Hollow rotor for a flat joint drive: it links motor, brake and strain wave gear. Datum: the gear input's end face; depths run toward the motor's back (mm).
- Gear input: bore 17, free for 3; four M3 threads on radius 13.5. The gear's fixed housing, a ring with a bore of 44.6, ends at depth 0.
- Lip seal 45 × 52 × 4 at depth 0.4 to 4.4.
- Magnet ring: bore 48, depth 6 to 13, bonded.
- Brake: fixed body 40 across, depth 5.6 to 13.5. Its disc starts 4.2 deep, the disc's hub (21 across) 3.5 deep; bore 17 with flats 15.2.
- Bearing 15 × 24 × 5 from depth 13.5, where a fixed wall begins; encoder ring, bore 15, at 19.8 to 21.
- An 11 mm tube passes through the middle and turns separately.
- 1,000 rpm, 0.9 N·m peak; grease on the gear's side.
- 200 a year.

Everything must fit in 21 mm of depth, so the brake goes inside the magnet ring. The rotor becomes a cup, turned from C45 steel because a lip seal runs on it.

The cup is 42 mm wide inside and leaves 1 mm round the brake. Its wall is 3 mm under the magnets. Outside, a thin collar stops the magnet ring at its depth, and the 45 mm seal track lies in front of it.

A 16.98 mm pilot centres the shaft in the gear's input. Four countersunk M3 screws hold it from inside the cup. Their heads must be flush, because the hub of the brake's disc rests on the cup's floor and the disc itself sits 0.7 mm from it. Near the gear, the outer face is set back 0.7 mm to clear the fixed housing.

The hub in the cup has two flats for the disc, milled with the cup. Behind it the 15 mm seat has a groove for a snap ring that keeps the bearing on. The 12 mm bore clears the tube by 0.5 mm all round.

The model, in build123d:

```python
"""Rotor shaft. The gear input's end face lies at z = -22, and depth runs toward -z."""

import math
from functools import cache
from build123d import *

gear_back = -22
motor_wall = -35.5
iron_back = -35
iron_front = -28
input_seal = (45, 52, 4)
tube_seal = (11, 17, 4)
generator_front = -15
rotor_r, rotor_web, rotor_screw_r, brake_seat, brake_flats = 24, -25.5, 13.5, 17, 15.2
rotor_cup_r = 21
clearance = {2.5: 2.9, 3: 3.4, 4: 4.5, 5: 5.5, 6: 6.6}
ABOVE = (Align.CENTER, Align.CENTER, Align.MIN)


def polar(r, *angles):
    return [(r * math.cos(math.radians(a)), r * math.sin(math.radians(a))) for a in angles]


def circle_of(r, count, start=0):
    return polar(r, *(start + 360 * k / count for k in range(count)))


def corners_cut(points):
    """The corners (r, z) of a half section; a third number is a chamfer."""
    out = []
    for before, (r, z, *cut), after in zip([points[-1], *points], points, [*points[1:], points[0]]):
        for other in (before, after) if cut else ():
            run = math.dist(other[:2], (r, z))
            out.append((r + (other[0] - r) * cut[0] / run, z + (other[1] - z) * cut[0] / run))
        out += [] if cut else [(r, z)]
    return out


def half_section(points):
    with BuildSketch(Plane.XZ) as sketch:
        Polygon(*corners_cut(points), align=None)
    return sketch.sketch


def box_zone(x0, y0, x1, y1):
    return [(x0, y0), (x1, y0), (x1, y1), (x0, y1)]


def rounds(points, d, z0, z1, plane=Plane.XY, mode=Mode.ADD):
    with Locations(plane), Locations(*[(x, y, (z0 + z1) / 2) for x, y in points]):
        Cylinder(d / 2, abs(z1 - z0), mode=mode)


def drill(points, d, z0, z1, plane=Plane.XY):
    rounds(points, d, z0, z1, plane, Mode.SUBTRACT)


def countersink(points, m, z0, z1):
    """A clearance hole with the seat of an ISO 10642 head at z0."""
    drill(points, clearance[m], z0, z1)
    with Locations(*[Pos(x, y, z0) * Rot(0 if z1 > z0 else 180, 0, 0) for x, y in points]):
        Cone(1.12 * m, 0.5 * m, 0.62 * m, align=ABOVE, mode=Mode.SUBTRACT)


rotor_screws = circle_of(rotor_screw_r, 4)
rotor_pilot = generator_front - tube_seal[2] - 0.3
rotor_shaft_section = [(6, rotor_pilot), (tube_seal[1] / 2 - 0.01, rotor_pilot, 0.4), (tube_seal[1] / 2 - 0.01, gear_back), (17, gear_back), (17, gear_back - 0.7), (input_seal[0] / 2, gear_back - 0.7, 0.6), (input_seal[0] / 2, iron_front + 0.9),
                       (rotor_r + 0.6, iron_front + 0.9), (rotor_r + 0.6, iron_front), (rotor_r - 0.02, iron_front), (rotor_r - 0.02, iron_back, 0.4),
                       (brake_seat / 2, iron_back), (brake_seat / 2, motor_wall), (7.5, motor_wall), (7.5, -43, 0.4), (6, -43)]
ring_groove = (14.3, motor_wall - 5, 1.1)  # diameter, from, width


def brake_drive(z, play=0):
    """The seat with two flats that turns the brake's disc."""
    with BuildSketch(Plane.XY.offset(z)) as sketch:
        Circle((brake_seat + play) / 2)
        Rectangle(brake_flats + play, 2 * brake_seat, mode=Mode.INTERSECT)
    return sketch.sketch


@cache
def make_rotor_shaft():
    """Screwed to the wave generator; a cup for the magnet ring with the brake inside it; seat 15 j6 and a snap ring for bearing 6802."""
    with BuildPart() as p:
        revolve(half_section(rotor_shaft_section), Axis.Z)
        with BuildSketch(Plane.XY.offset(motor_wall)):
            Circle(rotor_cup_r)
            add(brake_drive(0), mode=Mode.SUBTRACT)
        extrude(amount=rotor_web - motor_wall, mode=Mode.SUBTRACT)
        d, z, w = ring_groove
        revolve(half_section(box_zone(d / 2, z - w, 8, z)), Axis.Z, mode=Mode.SUBTRACT)
        countersink(rotor_screws, 3, rotor_web, gear_back)
    return p.part


result = make_rotor_shaft()
```
